The cable sockets of a robot sit on a plate of thin stainless sheet, 220 × 160 mm, screwed to the rear wall of a sheet-metal box. Water must stay out of that joint.

Take the plate's centre as datum. The wall behind it has an opening of 170 × 140, on the same centre, which the sockets' backs pass through. Six M5 screws stand at ±100 along the plate's length, at mid-height and 58 above and below. There are none along the top and bottom edges. Both sheets are 2.3 mm thick and as flat as bending and pressing nuts into them leaves them.

Expect splashes, and a tug whenever someone pulls a plug. The plate may be taken off for repairs. Build rate: 200 a year.

The difficulty is the long edges. Between the two rows of screws the plate spans 200 mm without one, and both sheets are thin and not quite flat. A hard, thin gasket would leak there. So would soft solid NBR, 3 mm thick and squeezed only to about 2.5 mm. With a modulus of about 2 MPa, it takes some 3.3 N per mm of edge for this squeeze, and half the plate, held firmly at both rows of screws, would bow about 0.9 mm under it. That is more than the 0.5 mm of squeeze, so the middle of each long edge would lose most of its pressure. I use soft closed-cell NBR sponge, 3 mm thick, with two 1 mm M5 washers round each screw. The washers stop the squeeze at 2 mm, where the sponge presses with about 0.05 MPa and bows the plate by only some 0.13 mm. I ask the box's designer to add these twelve washers, in stainless steel, and to set the plate 2 mm off the wall.

The outline is the plate's, 220 × 160 mm, and the window is the wall's, 170 × 140. That gives 25 mm of width at the sides, where the screw holes are, and 10 mm along the top and bottom. The holes are 10.2 mm, to clear the washers, and leave 9.9 mm between them and the window. The whole land is used, since the narrow edges are the weak ones.

It is cut on a knife plotter, which suits 200 a year and needs no tool. I don't have it laser-cut, because nitrile sponge often contains PVC, which gives off hydrogen chloride when burnt. The six screws locate it, through their washers.

The model, in FreeCAD:

```python
"""Socket gasket."""

import FreeCAD as App
import Part
from FreeCAD import Vector

BOTH = (-1, 1)


def plate(size, t, corner):
    length, width = size
    piece = Part.makeBox(length, width, t, Vector(-length / 2, -width / 2, 0))
    return piece.makeFillet(corner, [e for e in piece.Edges if e.BoundBox.ZLength > t / 2])


BOX_SEAL_T = 3  # closed-cell sponge, before it is squeezed
SOCKET_WINDOW = (170, 140)
SOCKET_PLATE = (220, 160)

size = SOCKET_PLATE
window = SOCKET_WINDOW
screws = [(s * 100, k * 58) for s in BOTH for k in (-1, 0, 1)]
d = 10.2  # clears the two M5 washers round each screw, which stop the squeeze at 2 mm

holes = [Part.makeCylinder(d / 2, BOX_SEAL_T, Vector(x, y, 0)) for x, y in screws]
opening = plate(window, 2 * BOX_SEAL_T, 3).translated(Vector(0, 0, -BOX_SEAL_T / 2))

result = plate(size, BOX_SEAL_T, 4).cut([opening, *holes])
Part.show(result)
```
